- Joins an air cylinder to the bonnet of a vacuum valve, and guides and seals the stem between them.
- Datum: cylinder axis, at the barrel's end face. The bonnet's face is 33.8 mm ahead, with a pocket 24 × 60 mm, corners 5 mm, 2 mm deep.
- Barrel: 70 × 84 mm outside, with a 59 mm locating bore 3 mm deep. Four M6 tie shafts at ±28.25 mm both ways pull 2.5 kN in all at 7 bar.
- The stem, 13.9 mm, slides 31 mm in a bush 18 mm outside with a 20 mm collar. Links on a 17 mm pin follow it to 19 mm ahead of the datum.
- Bellows, 46 mm outside and 26 mm inside, with its rim 4 mm behind the datum: vacuum inside, free air outside.
- Bonnet screws M8 × 12, 20 mm long with their heads, in 14 mm seats at ±21.5 mm, go in from this side.
- Baked at 200 °C; 1,000 a year.

Screw access shapes this piece. The web is 27 mm wide, which leaves 1 mm beside each screw seat, and 20.8 mm long, so the 20 mm screws slip in under the base. The base is 13 mm thick. The shafts pull 14.75 mm outside the web, which bends the base at only about 8 MPa.

Milling it from one piece of 304 leaves just two vacuum welds, to bonnet and bellows. For the bellows there is a lip 1.5 mm wide and 0.4 mm thick over a 1.6 mm relief, so that the weld isn't chilled by the solid base.

A 20 × 24 mm cavity takes the links. The bush nearly closes the way into the bellows, so a 2 mm hole beside it lets the bellows be pumped. A 3.5 mm passage vents the space outside the bellows to the side of the base.

A 58.85 mm register centres the barrel, and a spigot 0.04 mm smaller than its pocket places the neck for welding.

The part in build123d (millimetres):

```python
"""Neck. Neck and cylinder base; the barrel stands on z = 0."""

from build123d import *

PLAY = 0.04
MOUTH_X = 233.5
VENT_D = 2
PLATE_T = 12
GASKET_T = 0.5
LAND_H = 0.2
BONNET_X = MOUTH_X + GASKET_T + LAND_H
NECK_SPIGOT, LET_IN = (24, 60, 5), 2  # neck and lever bracket are let into the bonnet
NECK_W = 27
CYL_W = 70
CYL_H = 84
BASE_D = 93
NECK_X = BONNET_X + PLATE_T
BASE_X = 267
BARREL_X = 280
SHAFT_PITCH = 56.5
SHAFTS = [(i * SHAFT_PITCH / 2, j * SHAFT_PITCH / 2) for i in (-1, 1) for j in (-1, 1)]
BREATHER_D, BREATHER_Y = 3.5, 26  # vents the room round the bellows
CAVITY, CAVITY_X = (20, 24, 4.5), 265  # room for the push links
REGISTER_D = 59
REGISTER_H = 2
REGISTER_PLAY = 0.15
BUSH_D = 18
STEM_VENT_Z = 11.5
BELLOWS_OD = 46
WELD_LIP_W, WELD_LIP_T, WELD_RELIEF = 1.5, 0.4, 1.6  # thin lips on neck and stem, edge-welded to the bellows' outer rims
BELLOWS_X = BARREL_X + REGISTER_H + WELD_RELIEF + WELD_LIP_T
HEAD_D = BELLOWS_OD - 2 * WELD_LIP_W
CUT = Mode.SUBTRACT


def disc(d, z0, z1, mode=Mode.ADD):
    with Locations((0, 0, (z0 + z1) / 2)):
        Cylinder(d / 2, abs(z1 - z0), mode=mode)


def block(xs, ys, zs, mode=Mode.ADD):
    with Locations(tuple(sum(span) / 2 for span in (xs, ys, zs))):
        Box(*(abs(b - a) for a, b in (xs, ys, zs)), mode=mode)


def both(size):
    return -size / 2, size / 2


def grown(size, amount):
    """A rounded rectangle of (width, height, corner), so much larger all round."""
    with BuildSketch() as s:
        RectangleRounded(*size)
        offset(amount=amount)
    return s.sketch


def base_outline():
    with BuildSketch() as s:
        Rectangle(CYL_W, CYL_H)
        Circle(BASE_D / 2, mode=Mode.INTERSECT)
    return s.sketch


foot, base, top = NECK_X - BARREL_X, BASE_X - BARREL_X, BELLOWS_X - BARREL_X
with BuildPart() as p:
    extrude(base_outline(), base)
    block(both(NECK_W), both(CYL_H), (foot, base))
    disc(REGISTER_D - REGISTER_PLAY, 0, REGISTER_H)
    disc(HEAD_D, 0, top)
    disc(BELLOWS_OD, top - WELD_LIP_T, top)
    with BuildSketch(Plane.XY.offset(foot)):
        add(grown(NECK_SPIGOT, -PLAY / 2))
    extrude(amount=-LET_IN)
    with BuildSketch(Plane.XY.offset(foot - LET_IN)):
        RectangleRounded(*CAVITY)
    extrude(amount=CAVITY_X - NECK_X + LET_IN, mode=CUT)
    disc(BUSH_D, foot, top, CUT)
    with Locations((0, -STEM_VENT_Z)):  # the bellows is pumped through this hole
        disc(VENT_D, CAVITY_X - BARREL_X - 1, top, CUT)
    with Locations(SHAFTS):
        disc(6, base, 0, CUT)
    with Locations((BREATHER_Y, 0)):
        disc(BREATHER_D, base / 2 - 2, REGISTER_H, CUT)
    with Locations(Location((0, 0, base / 2), (0, 90, 0))):
        disc(BREATHER_D, BREATHER_Y, CYL_W / 2, CUT)

result = p.part
```
